This piece holds a robot's drive wheel bearings and joins the gearmotor to the chassis; two per robot, 40 a year. Along the axle, with z = 0 on the outer face of the 4 mm chassis side plate and z outward, it bolts to four M8 weld nuts on a 104 mm circle round the plate's 82.3 mm hole, and it must enter from outside with the 80 mm gearmotor already attached. The gearmotor's flange face is at z = −6, with a 60 mm spigot 3 mm high and four M6 threads on a 70 mm circle; two 20 × 42 × 12 mm ball bearings lie at z = 2 to 14 and 29 to 41, and a seal cap with a 42 mm register closes the end at z = 44 by four M4 screws on a 50 mm circle. The wheel loads the shaft with 990 N at z = 86.5, on wet floors.

Two bearings only 27 mm apart must share one true axis, so I turn both seats in a single bore, 42.01 mm from z = 2 to the open end. The outer rings stand still under the load and can slide in. A 36 mm lip behind them stops the inner bearing.

The material is 6061-T6. At the barrel's root the wheel gives 990 × 76.5 = 76 N·m, only about 5.5 MPa on a 58 mm barrel. Its size comes from the gearmotor's M6 heads, which reach in to a radius of 30 mm; the barrel's 29 mm clears them by 1 mm.

An 82 mm spigot passes through the chassis plate, larger than the 80 mm gearmotor, so the gearmotor goes in ahead of it. A 60 mm recess, 3.5 mm deep, centres the gearmotor.

The flange is 122 mm across and 10 mm thick, which leaves 4.5 mm outside the M8 holes. The three bolt circles are milled afterwards.

CAD program (build123d, mm):

```python
"""Axle housing."""

import math
from build123d import *

UP = (0, 0, 1)
DOWN = (0, 0, -1)
CUT = Mode.SUBTRACT
PITCH = {3: 0.5, 4: 0.7, 5: 0.8, 6: 1.0, 8: 1.25}
CLEAR = {3: 3.4, 4: 4.5, 5: 5.5, 6: 6.6, 8: 9.0}
LEAD_IN = 0.5
HOUSING_PCD, REDUCER_PCD, CAP_PCD = 104, 70, 50
HOUSING = [(82, -6, 0), (122, 0, 10), (58, 10, 44)], [(60, -6, -2.5), (36, -2.5, 2), (42.01, 2, 44)]  # H7 for two 6004 bearings, whose standing outer rings slide in


def at(point, z=UP, x=None):
    return Location(Plane(origin=point, z_dir=z, x_dir=x))


def polar(radius, angle):
    return radius * math.cos(math.radians(angle)), radius * math.sin(math.radians(angle))


def on_circle(pcd, count, start=0):
    return [polar(pcd / 2, start + 360 * k / count) for k in range(count)]


def rod(d, start, way, length, mode=Mode.ADD):
    with Locations(at(start, way)):
        Cylinder(d / 2, length, align=(Align.CENTER, Align.CENTER, Align.MIN), mode=mode)


def holes(d, points, z, depth):
    with Locations(*[(x, y, z) for x, y in points]):
        Cylinder(d / 2, depth, align=(Align.CENTER, Align.CENTER, Align.MIN), mode=CUT)


def spun(profile, mode=Mode.ADD):
    """Revolves (radius, z) corners about Z."""
    with BuildSketch(Plane.XZ) as section:
        with BuildLine():
            Polyline(*profile, close=True)
        make_face()
    revolve(section.sketch, Axis.Z, mode=mode)


def contour(steps, inside=False):
    """(radius, z) along stepped diameters, with a lead-in chamfer on every exposed corner."""
    sign, points = -1 if inside else 1, []
    for k, (d, start, end) in enumerate(steps):
        for z, way, other in ((start, 1, k - 1), (end, -1, k + 1)):
            exposed = not 0 <= other < len(steps) or sign * (d - steps[other][0]) > 3 * LEAD_IN
            points += [(d / 2 - sign * LEAD_IN, z), (d / 2, z + way * LEAD_IN)][::way] if exposed else [(d / 2, z)]
    return points


def turned(outside, bore=()):
    spun(contour(outside) + (contour(bore, True) if bore else [(0, outside[0][1]), (0, outside[-1][2])])[::-1])


def tap_drill_depth(size, depth):
    return depth + 3 * PITCH[size]


def tapped(size, depth, start, way):
    """A blind thread, with its tap drill's run-out and point."""
    core, deep = size - PITCH[size], tap_drill_depth(size, depth)
    rod(size, start, way, depth, CUT)
    rod(core, start, way, deep, CUT)
    with Locations(at(Vector(start) + Vector(way) * deep, way)):
        Cone(core / 2, 0, 0.3 * core, align=(Align.CENTER, Align.CENTER, Align.MIN), mode=CUT)


CAP_THREAD = 11

with BuildPart() as housing:
    turned(*HOUSING)
    holes(CLEAR[8], on_circle(HOUSING_PCD, 4, 45), 0, 10)
    holes(CLEAR[6], on_circle(REDUCER_PCD, 4), -6, 16)
    for x, y in on_circle(CAP_PCD, 4, 45):
        tapped(4, CAP_THREAD, (x, y, HOUSING[0][-1][2]), DOWN)

result = housing.part
```
